This part holds a self-aligning bearing on a machine frame; 12,000 are needed a year. Heights count from the frame face. Four M20 bolts on a 187 mm square hold it to a 235 mm square pad. The bearing is a 160 mm sphere, 38 mm wide, centred at 42 mm; it tilts 2° and must keep its angle by friction. It goes in and out from the frame side, as do spare bearings up to 52 mm wide. A 4 mm pin on it, 10 mm from its mid-plane towards the frame, reaches a radius of 81.5 mm and must stop it from spinning. Grease comes from an M10 × 1 nipple with 8 mm of thread and enters the bearing through a 3 mm hole at 53 mm. Screws in the shaft sleeve, reached from the side, begin at 77 mm. The load is 71.5 kN radial or 18 kN thrust, outdoors.

The shape is thick and hollow and the mean stress is low, so I choose grey iron, sand cast with the back up, then faced, bored and painted. The seat is turned 0.005 mm under the sphere, which gives the friction.

Two slots from the back, 56 mm wide, let the bearing in edgewise. They stop at 46 mm, because the pin's top passes at 44 mm on its way in. Their sides then catch the pin.

The boss ends at 70 mm, below the screws. Its wall is about 18 mm round the seat and 14 mm behind the slots. Through a slot the boss alone keeps about 900 mm² a side, so 71.5 kN gives 40 MPa mean tension.

A grease groove 6 mm wide at 53 mm runs round the seat above the slots, and still meets the 3 mm hole at 2°. Pads 27 mm high carry the bolts. The back is relieved by 10 mm, leaving 11 mm of plate between the ribs.

The model, in build123d:

```python
"""Housing."""

from math import radians, sqrt, tan
from build123d import *

FLANGE, BOLT_SQUARE, BOLT_HOLE = 235, 187, 23  # ISO 3228 F218, for M20 bolts
CORNER_R = (FLANGE - BOLT_SQUARE) / 2
PLATE_H, PAD_H, CENTRE_H, BOSS_H = 21, 27, 42, 70
PAD_W, BOSS_D, MOUTH_D = 46.4, 194, 168  # the pads end flush with the corners; the boss has a wall of 18 round the seat
DRAFT, BOSS_DRAFT, MOUTH_DRAFT = 2, 3, 12
RIM_R, EDGE_R, BLEND_R, FOOT_R = 2, 3, 4, 10
RELIEF_DEPTH, RELIEF_RIM, BACK_D = 10, 15, 174
SPHERE_D = 160  # ISO 3228 spherical seat
SEAT_D = SPHERE_D - 0.005  # inserts are matched to their seats, a little tight, to swivel at 6 to 34 N m
STOCK = 2.5  # on the casting's back, and the least in its seat
SLOT_W, SLOT_D, SLOT_H = 56, 171, CENTRE_H + 4  # two loading slots from the back, for any make of insert up to 52 wide; as cast they clear the stop pin on its way in
GREASE_Z, GROOVE_W, GROOVE_D = 11, 6, 162  # grease groove in the seat, above the plane of the balls
PORT_D, PORT_PITCH, PORT_TAPPED, PORT_DEPTH, PORT_H = 10, 1, 8.5, 10.5, 53  # M10x1, square to the boss's wall
DUCT_D, DUCT_DEPTH = 4, 20  # from the port into the groove; the outer ring covers it at full tilt
OUTER_W = 38
PORT = Pos(BOSS_D / 2 + (BOSS_H - PORT_H) * tan(radians(BOSS_DRAFT)), 0, PORT_H) * Rot(Y=90 - BOSS_DRAFT)
BOLTS = GridLocations(BOLT_SQUARE, BOLT_SQUARE, 2, 2)
ON_BASE = (Align.CENTER, Align.CENTER, Align.MIN)


def edges_at(builder, z):
    return builder.edges().filter_by(lambda e: all(abs((e @ t).Z - z) < 1e-3 for t in (0, 0.5, 1)))


def make_casting():
    """The housing as it leaves the sand."""
    seat_low, seat_high = CENTRE_H - OUTER_W / 2, CENTRE_H + OUTER_W / 2
    cored = sqrt(SPHERE_D**2 - OUTER_W**2) / 2 - STOCK
    lean = tan(radians(MOUTH_DRAFT))
    with BuildPart() as pad:
        with BuildSketch(Plane.XY.offset(PLATE_H - EDGE_R)):
            SlotCenterToCenter(BOLT_SQUARE * sqrt(2), PAD_W)
        extrude(amount=PAD_H - PLATE_H + EDGE_R, taper=DRAFT)
        fillet(edges_at(pad, PAD_H), RIM_R)
    with BuildPart() as relief:
        with BuildSketch(Plane.XY.offset(-STOCK)) as outline:
            Rectangle(FLANGE - 2 * RELIEF_RIM, FLANGE - 2 * RELIEF_RIM)
            for angle in (45, -45):  # ribs under the pads
                Rectangle(2 * FLANGE, 2 * CORNER_R, rotation=angle, mode=Mode.SUBTRACT)
            Circle(BACK_D / 2 + BLEND_R)
            fillet(outline.vertices(), BLEND_R)
        extrude(amount=STOCK + RELIEF_DEPTH, taper=BOSS_DRAFT)
        fillet(edges_at(relief, RELIEF_DEPTH), EDGE_R)
    with BuildPart() as slots:
        with BuildSketch(Plane.XY.offset(RELIEF_DEPTH)) as outline:
            Circle(SLOT_D / 2)
            Rectangle(SLOT_W, FLANGE, mode=Mode.INTERSECT)
            fillet(outline.vertices(), BLEND_R)
        extrude(amount=SLOT_H - RELIEF_DEPTH, taper=DRAFT)
        fillet(edges_at(slots, SLOT_H), RIM_R)
    with BuildPart() as casting:
        # plate and boss
        with BuildSketch(Plane.XY.offset(-STOCK)):
            RectangleRounded(FLANGE, FLANGE, CORNER_R)
        extrude(amount=STOCK + PLATE_H, taper=DRAFT)
        fillet(edges_at(casting, PLATE_H), EDGE_R)
        with Locations((0, 0, PLATE_H)):
            Cone(BOSS_D / 2 + (BOSS_H - PLATE_H) * tan(radians(BOSS_DRAFT)), BOSS_D / 2, BOSS_H - PLATE_H, align=ON_BASE)
        fillet(edges_at(casting, PLATE_H).sort_by(SortBy.LENGTH)[-1], FOOT_R)
        # bolt pads, run in to the boss
        add([pad.part.rotate(Axis.Z, angle) for angle in (45, -45)])
        fillet(casting.edges(Select.NEW), BLEND_R)
        # relief in the back, cored bore and dished mouth
        add(relief.part, mode=Mode.SUBTRACT)
        with BuildSketch(Plane.XZ) as bore:
            Polygon((0, RELIEF_DEPTH), (BACK_D / 2, RELIEF_DEPTH), (BACK_D / 2 - (seat_low - RELIEF_DEPTH) * lean, seat_low),
                    (cored, seat_low), (cored - OUTER_W * tan(radians(DRAFT)), seat_high),
                    (MOUTH_D / 2 - (BOSS_H - seat_high) * lean, seat_high), (MOUTH_D / 2, BOSS_H), (0, BOSS_H), align=None)
            fillet(bore.vertices().filter_by(lambda v: v.X > cored + 1 and RELIEF_DEPTH < v.Y < BOSS_H), EDGE_R)
        revolve(axis=Axis.Z, mode=Mode.SUBTRACT)
        fillet(edges_at(casting, BOSS_H), RIM_R)
        add(slots.part, mode=Mode.SUBTRACT)
    return casting.part


core = (PORT_D - PORT_PITCH) / 2
with BuildPart() as housing:
    add(make_casting())
    split(bisect_by=Plane.XY)  # mounting face
    with BuildSketch(Plane.XZ):  # seat and grease groove
        with Locations((0, CENTRE_H)):
            Circle(SEAT_D / 2)
        with Locations((0, CENTRE_H + GREASE_Z)):
            Rectangle(GROOVE_D, GROOVE_W)
        split(bisect_by=Plane.YZ)
    revolve(axis=Axis.Z, mode=Mode.SUBTRACT)
    with Locations(BOLTS.locations):
        Hole(BOLT_HOLE / 2)
    with Locations(PORT):
        Hole(PORT_D / 2, PORT_TAPPED)
        Hole(core, PORT_DEPTH)
        Hole(DUCT_D / 2, DUCT_DEPTH)
    with Locations(PORT * Pos(Z=-PORT_DEPTH) * Rot(X=180)):  # the tap drill's point
        Cone(core, 0, core * tan(radians(31)), align=ON_BASE, mode=Mode.SUBTRACT)

result = housing.part
```
